Each epoxy pole of an outdoor breaker is screwed to a sheet-steel roof from below. Epoxy can't hold the threads, so metal anchors are cast into the pole's base.

1. Four anchors per pole lie on a circle of 145 mm. M10 screws pass the roof and go 20 mm into them.
2. A gasket, squeezed to 2 mm, lies between roof and epoxy.
3. The base is a ring of epoxy from 56 to 91 mm radius, whose top is 38 mm above the roof.
4. The line pulls the pole's head with 500 N, 583 mm above the roof. That lifts one anchor with 500 x 583/145 = 2.0 kN. The closed contacts add a quarter of 2 kN, so it must hold 2.5 kN.
5. Liquid resin must not get into the thread.
6. Three poles per breaker and 600 breakers a year make 7,200 anchors.

At 7,200 a year this should be a quick bar-turned part, and free-cutting brass suits that. It is 18 mm in diameter and 32 mm long.

The anchor stands on the roof itself and reaches 2 mm out of the epoxy, through the gasket. The screw therefore clamps brass on steel. Its tension doesn't pull on the resin, and the gasket is never squeezed further.

Against lifting there is a waist, 6 mm wide and 15 mm in diameter, into which the resin shrinks. Its shoulder has 78 mm², so 2.5 kN press on the epoxy with 32 MPa. In the waist 98 mm² of brass remain round the thread, at 25 MPa.

Against turning a smooth anchor would have nothing but friction and the resin's bond to the brass. With the screw at 20 kN and a friction of 0.12, the thread turns it with 17 N m and its foot on the roof holds 18, which leaves no margin. When the screw is undone the foot's grip goes, but the screw's thread lock still drags, and an anchor that has broken loose can't be held from outside. So it has a straight knurl of 1 mm pitch, from 19 to 28 mm above the roof. Its 56 grooves are 0.4 mm deep and 9 mm long, and bear on the resin with 202 mm². Even without the foot's help, 17 N m at a radius of 8.8 mm press there with only 9.6 MPa. The ridges between the grooves are left blunt, to spare the resin.

The thread is 23 mm deep for the screw's 20, and the drilled hole ends 3 mm below the top, which keeps resin out. The buried end is rounded by 3 mm, as a sharp edge there could start a crack.

The part in FreeCAD (millimetres):

```python
"""Pole insert."""

from math import radians, tan

import FreeCAD as App
import Part
from FreeCAD import Vector

COARSE = {3: 0.5, 4: 0.7, 5: 0.8, 6: 1, 8: 1.25, 10: 1.5, 12: 1.75, 24: 3}  # ISO 261 pitches
TAP_DRILL = {3: 2.5, 4: 3.3, 5: 4.2, 6: 5, 8: 6.8, 10: 8.5, 12: 10.2, 24: 21}
DRILL_POINT = 140
INSERT_D, INSERT_L, INSERT_THREAD, INSERT_WAIST = 18, 32, 23, (12, 18)
INSERT_KNURL, KNURL_RIDGES, KNURL_DEPTH = (19, 28), 56, 0.4  # a pitch of 1 mm


def boss(d, z0, z1):
    return Part.makeCylinder(d / 2, z1 - z0, Vector(0, 0, z0))


def drilled(d, depth):
    """A blind hole from z = 0 upwards, with the drill's point."""
    point = Part.makeCone(d / 2, 0, d / 2 / tan(radians(DRILL_POINT / 2)), Vector(0, 0, depth))
    return boss(d, 0, depth).fuse(point)


def tapped(d, depth):
    """A blind thread from z = 0 upwards; its core hole goes three pitches deeper."""
    return drilled(TAP_DRILL[d], depth + 3 * COARSE[d]).fuse(boss(d, 0, depth)).removeSplitter()


def waisted(d, length, waist, r):
    """The body of an insert: resin shrinks into its waist, and its buried end is rounded."""
    end = boss(d, waist[1], length)
    end = end.makeFillet(r, [e for e in end.Edges if e.CenterOfMass.z > length - 1e-6])
    return boss(d, 0, waist[0]).multiFuse([boss(d - 3, waist[0], waist[1]), end])


def knurl(d, z0, z1):
    """The grooves of a straight knurl; their flanks would meet 0.1 outside the bar, so the ridges stay blunt."""
    corners = [App.Rotation(Vector(0, 0, 1), 360 * (k + turn) / KNURL_RIDGES).multVec(Vector(r, 0, z0))
               for k in range(KNURL_RIDGES) for r, turn in ((d / 2 + 0.1, 0), (d / 2 - KNURL_DEPTH, 0.5))]
    core = Part.Face(Part.makePolygon([*corners, corners[0]])).extrude(Vector(0, 0, z1 - z0))
    return boss(d + 2, z0, z1).cut(core)


pole_insert = waisted(INSERT_D, INSERT_L, INSERT_WAIST, 3)
pole_insert = pole_insert.cut(tapped(10, INSERT_THREAD))
pole_insert = pole_insert.cut(knurl(INSERT_D, *INSERT_KNURL))  # keeps it from turning in the epoxy

result = pole_insert.removeSplitter()
Part.show(result)
```
